A lifting lug at each front corner of a 5 t machine would fold inward under its sling. Please design what ties it to the frame.

Measure from the machine's centre line, and upward from the chassis plate's top face. That plate is 20 mm thick. A long upright web has its outer face at 390 mm. Behind it stands a 15 mm bulkhead, square to the web; its mid-plane, carried outward, is the line to work on. On that line the lug's flat rear face lies at 611 mm, turned by 45°. The lug is 155 mm high. An M24 hole passes through it 110 mm up, its centre 30 mm from your line, measured along the lug. The hole must stay open from behind.

The sling pulls 25 kN upward at 707 mm, and 14 kN inward at the hole's height, both 54 mm in front of your line. All neighbours are weldable steel, painted, outdoors. Twenty pieces a year, for left and right corners.

A straight strut on the bulkhead's line passes the load through the web into the plate behind it. I make it as thick as the bulkhead, 15 mm, and 120 mm high, so that it backs the lug past the hole's height of 110 mm.

As a worst case I let it carry the sling alone, as a cantilever from the web: 25 kN × 317 mm + 14 kN × 50 mm on 15 × 120² / 6 = 36,000 mm³ gives 240 MPa, and the thrust adds 8 MPa. The sling also pulls 54 mm beside the line: 14 kN × 54 mm on 120 × 15² / 6 = 4,500 mm³ adds 168 MPa. Those 416 MPa are more than the 355 MPa at which S355 yields, so the strut must not carry the sling alone.

Weld it to the chassis plate along its whole length, on both sides. Counting only a 60 mm wide strip of that plate, 9.0 kNm on 65,000 mm³ gives 139 MPa at the strut's top edge; thrust adds 5 MPa and sideways bending 14 MPa. The twist of 25 kN × 54 mm brings 69 MPa of shear. Together that is about 200 MPa, which S355 bears.

This is a stock section, so flat bar is sawn square at one end and at 45° at the other, 221 mm long on its middle line. The mitre covers 21 mm of the lug and ends 7 mm short of the M24 hole. Turned upside down, the same piece fits the other side.

The part in build123d (millimetres):

```python
"""Front lug brace. x runs outward from the web's outer face, 390 mm from the machine's centre line; z = 0 is mid-height, 60 mm above the chassis plate."""

import math
from build123d import *

TOP = Plane.XY
UP = (0, 0, 1)


def facing(origin, way, x=None):
    """The plane at origin that looks along way."""
    return Plane(origin, x_dir=x or ((0, 1, 0) if abs(way[0]) > 0.99 else (1, 0, 0)), z_dir=way)


INNER_WEB = 375
SEAT_HALF = 400
BULKHEADS = (-713, -SEAT_HALF, SEAT_HALF - 15, 1300, 2076)
LIFT_SEATS = [facing((-702, -650, 865), (-1, -1, 0), UP), facing((2080, -583, 860), (1, -1, 0), UP)]
LIFT_LUG_T, BRACE_T, BRACE_HIGH = 25, 15, 120
BRACES = {"Front": (LIFT_SEATS[0], BULKHEADS[0] + BRACE_T / 2), "Rear": (LIFT_SEATS[1], BULKHEADS[-1] + BRACE_T / 2)}


def outline(points):
    """A face through corners (x, y) or (x, y, radius)."""
    turn = sum(a[0] * b[1] - b[0] * a[1] for a, b in zip(points, [*points[1:], points[0]]))
    with BuildSketch() as sketch:
        Polygon(*[p[:2] for p in (points if turn > 0 else points[::-1])], align=None)
        for radius in sorted({p[2] for p in points if len(p) > 2 and p[2]}):
            fillet([v for v in sketch.vertices() if any(p[2:] == (radius,) and math.dist(p[:2], (v.X, v.Y)) < 1e-5 for p in points)], radius)
    return sketch.face()


def prism(plane, shape, z0, z1, mode=Mode.ADD, at=((0, 0),)):
    """Sketches an outline on the plane, at each spot, and extrudes it from z0 to z1."""
    face = shape if isinstance(shape, Face) else outline(shape)
    with BuildSketch(plane.offset(z0)) as sketch:
        with Locations(*at):
            add(face)
    extrude(sketch.sketch, amount=z1 - z0, dir=plane.z_dir, mode=mode)


def brace_length(end):
    """From the inner web to the middle of the mitre that lies on the lug."""
    seat, x = BRACES[end]
    back = seat.offset(-LIFT_LUG_T).origin
    return -back.Y - abs(x - back.X) - INNER_WEB - 15


end = "Front"

length, half = brace_length(end), BRACE_T / 2
with BuildPart() as brace:
    prism(TOP, [(0, -half), (length - half, -half), (length + half, half), (0, half)], -BRACE_HIGH / 2, BRACE_HIGH / 2)

result = brace.part
```
